- Sits in one ear of a prosthetic finger's outer joint, between the hinge pin and the ear.
- The ear is printed nylon, 2.4 mm thick and round, with a radius of 6.1 mm about the pin. It creeps under lasting pressure, and about 10 MPa is acceptable.
- The pin is steel, 3 mm. It is fixed in the opposite ear and must slide in here by hand at assembly. It does not turn against this ear.
- The tongue of the moving part passes 0.25 mm from the ear's inner face, so nothing may stand out there.
- Load: a cord beside this ear pulls on the pin. About 185 N reaches the ear in a hard grip, 240 N in a fault.
- Sweat and grease. 200 a year.

A bare 3 mm pin would press on the nylon with 185 / (3 × 2.3) = 27 MPa. At 8 mm diameter the chamfers leave 2.0 mm of the length to bear, and the same pull gives 185 / (8 × 2.0) = 11.6 MPa, and 15 MPa in a fault. As drawn, the bush is thus 1.6 MPa over in a hard grip. Before it is made, it must become 2.4 mm long, with a single chamfer of 0.1 mm on the edge that enters the ear first, and the other edge only deburred: 185 / (8 × 2.3) = 10 MPa, and 13 MPa in a fault. A larger bush would thin the ring of nylon round it, which is 2.1 mm now.

As drawn, the part is a plain ring, 8 mm outside and 2.3 mm long, just within the ear's thickness. Its bore is 3.03 mm, a sliding fit for the pin. Small chamfers of 0.15 mm on the outer edges start it squarely when it is pressed into the ear.

Turned from 7075 bar it is stiff enough to spread the load and weighs about a quarter of a gram. Hard anodising protects it from sweat beside the steel pin. The sizes hold after anodising: a coat of 0.03 mm narrows the bore by as much and would take all the pin's play, so for such a coat the bore is first made 3.06 mm and the outside 7.97 mm.

The part in CadQuery (millimetres):

```python
"""Ear bush."""

import cadquery as cq

HINGE_D = 3
EAR_BUSH, EAR_BUSH_EDGE = (HINGE_D + 0.03, 8, 2.3), 0.15  # bore, outside, length: it spreads the cord's pull over the left ear


def ring(bore, outside, length, edge):
    return (
        cq.Workplane("XY")
        .circle(outside / 2)
        .extrude(length)
        .faces("|Z")
        .edges()
        .chamfer(edge)
        .faces(">Z")
        .workplane(origin=(0, 0, length))
        .hole(bore)
    )


result = ring(*EAR_BUSH, EAR_BUSH_EDGE)
```
